The lower end of a trailer jack's leg is set by hand before the motor lifts. This part slides in the powered tube, is held there by a pin, and carries the foot plate at its lower end.

- The powered tube's bore is 46.4 mm. A ridge stands in at the front to 20.5 mm from the axis, and a weld bead at the back to 22.2 mm.
- A 9.5 mm pin crosses the tube from side to side, 25 mm above its lower end and 0.75 mm behind its axis.
- A 32 mm collar on the tube's axis must pass inside this part, wherever the play lets it sit.
- Hand adjustment of at least 115 mm, in steps of 50 mm or less.
- 15.6 kN in compression, through the pin.
- Wet, salty and gritty; it must keep sliding.

Between ridge and bead there is 42.7 mm, so a stock 42 mm tube slides with 0.7 mm of play from front to back. Sideways it can sit up to 2.2 mm off the axis. With a 2.5 mm wall the bore is 37 mm, which leaves 2.5 mm round the collar; a 3 mm wall would leave 2 mm and could touch.

Four 10 mm cross holes at a 42.3 mm pitch give 126.9 mm of adjustment. The lowest is 31.1 mm above the end, so the foot stops about 6 mm short of the powered tube and leaves room for its weld. The highest is 57 mm below the top of the 215 mm length, so at full reach 82 mm stays inside.

Pin pressure is 15,600 / (2 × 9.5 × 2.5) = 328 MPa, which calls for S355. The tube is sawn, drilled through both walls in a jig, welded to the foot and zinc plated, since paint would scrape off.

CAD program (OpenSCAD, mm):

```openscad
// Drop leg. z = 0 at its own lower end, on top of the foot plate.
//
// PIN_Z is the pin's height above the ground at full reach, with the powered tube drawn in.

$fn = 96;

FOOT_T = 5;
DROP_D = 42;
DROP_WALL = 2.5;
DROP_L = 215;
PIN_Z = 163;
DROP_PITCH = 42.3;
DROP_HOLES = 4;  // 5 in from the first hole to the last
PIN_HOLE = 10;
eps = 0.01;

module ring(outside, bore, height) {
    difference() {
        cylinder(d = outside, h = height);
        translate([0, 0, -eps])
            cylinder(d = bore, h = height + 2 * eps);
    }
}

DROP_HOLES_AT = [for (k = [0 : DROP_HOLES - 1]) PIN_Z - FOOT_T - k * DROP_PITCH];

module cross_holes() {
    for (z = DROP_HOLES_AT)
        translate([0, 0, z])
            rotate([0, 90, 0])
                cylinder(d = PIN_HOLE, h = 100, center = true);
}

difference() {
    ring(DROP_D, DROP_D - 2 * DROP_WALL, DROP_L);
    cross_holes();
}
```
